Each lifting beam of a pallet carrier wears a cover, on which the pallet rests. Datum: the beam's middle, on the deck.

- Rising channel below: top face at 84, 140 wide, 1060 long, M4 threads at x = -291, -267 and 520, y = ±30.
- Fixed finger guard: 152 wide, 1084 long, up to 78 high. The cover rises 60 and must still overlap it by 10.
- Separate end shells are welded in. Their sides taper from ±80.5 at x = ±540 to ±49 at ±600, and their tops fall by 15.
- The beam enters a pallet tunnel 227.5 wide; with the pallet on the deck, the tunnel's top is at 100.
- Load: 3 kN from the pallet's boards, sliding at times.
- Dripping water must run off outside the guard.
- 600 a year.

The channel carries the pallet; the hood only spreads the load and covers the works. One laser-cut sheet of 3 mm aluminium, bent into a long channel, is light and has no seam on top for water to enter.

It is 161 wide, so it clears the guard by 1.5 on each side. Its top lies flat on the channel and ends at 87. The skirts hang to 3 above the deck; raised by 60, they still overlap the guard by 15 and shed drips outside it.

At both ends the top runs on beyond the skirts, narrows to 98 and is bent down by 14°, so it falls 15 by x = 600. These tongues close the end shells and slide under a pallet's boards without catching. The shells are welded from inside, and the whole is then coated.

Six countersunk holes match the channel. Their cones go 2.2 deep, so the M4 heads lie flush.

The part in OpenSCAD (millimetres):

```openscad
// Hood. The top runs on into both noses, bent down.

$fn = 96;
eps = 0.01;

BEAM_L = 1200;
BEAM_W = 161;
BEAM_H = 87;
NOSE_L = 60;
NOSE_W = 98;
NOSE_DROP = 15;
HOOD_T = 3;
HOOD_R = 3;
HOOD_GAP = 3;
HOOD_SCREWS = [for (x = [-291, -267, 520], y = [-30, 30]) [x, y]];
SCREW_M = 4;
CLEAR = 4.5;

HOOD_X = BEAM_L / 2 - NOSE_L;
NOSE_SLOPE = atan(NOSE_DROP / (NOSE_L - 1));
NOSE_R = 6;

half = BEAM_W / 2;
flat = BEAM_W / 2 - HOOD_T - HOOD_R;
fold = HOOD_X + 1;
run = norm([NOSE_L - 1, NOSE_DROP]);

// The section of a bent sheet, HOOD_T thick inside the outline, with inner radius HOOD_R.
module bent() {
    difference() {
        offset(r = HOOD_R + HOOD_T) offset(delta = -HOOD_R - HOOD_T) children();
        offset(r = HOOD_R) offset(delta = -HOOD_R - HOOD_T) children();
    }
}

module channel() {
    rotate([90, 0, 90])
        linear_extrude(2 * HOOD_X, center = true)
            intersection() {
                bent() translate([-half, -BEAM_H]) square([BEAM_W, 2 * BEAM_H]);
                translate([-BEAM_W, HOOD_GAP]) square([2 * BEAM_W, BEAM_H]);
            }
}

// The nose laid flat, from inside the channel to the tip; only the tip's corners are round.
module nose_outline() {
    taper = atan((flat - NOSE_W / 2) / (run - 11));
    y = NOSE_W / 2 - NOSE_R * tan((90 - taper) / 2);
    hull() {
        translate([-10, -flat]) square([21, 2 * flat]);
        for (s = [-1, 1])
            translate([run - NOSE_R, s * y]) circle(NOSE_R);
    }
}

module nose() {
    reach = NOSE_L + 20;
    intersection() {
        // the top sheet, bent down at the fold
        translate([fold, 0, BEAM_H])
            rotate([90, 0, 0])
                linear_extrude(BEAM_W, center = true)
                    bent() polygon([
                        [-50, -60], [reach, -60],
                        [reach, -reach * tan(NOSE_SLOPE)],
                        [0, 0], [-50, 0]
                    ]);
        translate([fold, 0, BEAM_H])
            rotate([0, NOSE_SLOPE, 0])
                linear_extrude(20, center = true) nose_outline();
    }
}

// Clearance hole for the head of ISO 10642, down from z = 0.
module countersink(m, d, depth) {
    sink = 1.12 * m - d / 2;
    translate([0, 0, -depth - eps]) cylinder(d = d, h = depth + 2 * eps);
    translate([0, 0, -sink])
        cylinder(r1 = d / 2, r2 = 1.12 * m + eps, h = sink + eps);
}

difference() {
    union() {
        channel();
        for (s = [0, 1]) mirror([s, 0, 0]) nose();
    }
    for (p = HOOD_SCREWS)
        translate([p[0], p[1], BEAM_H]) countersink(SCREW_M, CLEAR, HOOD_T);
}
```
